- Carries the central joint of a tilting seat on the frame below it.
- Datum: the point under the joint's centre, at the top of two frame bars. The bars run along x with centre lines at y = ±60 mm. They are 30 mm wide and take M6 slot nuts.
- Two upright ears stand on the part, centred at y = ±33 mm. Each foot is 36 mm along x and 16 mm along y, with two M8 threads at x = ±10 mm that are screwed from below.
- Between the bars, 30 mm is free underneath.
- Loads: 3 kN down through the ears, and 220 N along y, 152 mm above the bars.
- The part may be up to 10 mm thick.
- Number needed: 50 a year.

The ears stand between the bars, so the part is a short, wide beam in bending. A flat plate does it: 150 × 150 mm of 8 mm S355, lasered and zinc plated.

Each ear brings 1.5 kN, and the sideways load adds 220 × 152 / 120 = 279 N at one bar. At 27 mm from that bar's centre line this makes 48 Nm. Across the ear's two screw holes 132 mm of width remains, so the stress is 48,000 / (132 × 8² / 6) = 34 MPa. The thickness serves stiffness under the sideways load more than strength.

Four 9 mm holes take the ears' M8 screws. Their 13 mm heads hang in the gap between the bars, 5.5 mm from the bars' sides. Four 6.6 mm holes on a 120 mm square meet the slots. These are smaller than the sheet is thick, so they are drilled and not lasered. The corners have a 10 mm radius.

CAD program (CadQuery, mm):

```python
"""Pivot plate."""

import cadquery as cq

CLEAR = {3: 3.4, 4: 4.5, 5: 5.5, 6: 6.6, 8: 9}
SLEEPER_PITCH = 120
EAR_T = 16
EAR_GAP = 50
EAR_SCREW = 10
EAR_MID = (EAR_GAP + EAR_T) / 2
PIVOT_PLATE, PIVOT_PLATE_T = 150, 8

radius = 10
thickness = PIVOT_PLATE_T

result = (
    cq.Workplane("XY")
    .rect(PIVOT_PLATE, PIVOT_PLATE)
    .extrude(thickness)
    .edges("|Z")
    .fillet(radius)
    .faces(">Z")
    .workplane(origin=(0, 0, thickness))
    .rarray(SLEEPER_PITCH, SLEEPER_PITCH, 2, 2)
    .hole(CLEAR[6])
    .faces(">Z")
    .workplane(origin=(0, 0, thickness))
    .rarray(2 * EAR_SCREW, 2 * EAR_MID, 2, 2)
    .hole(CLEAR[8])
)
```
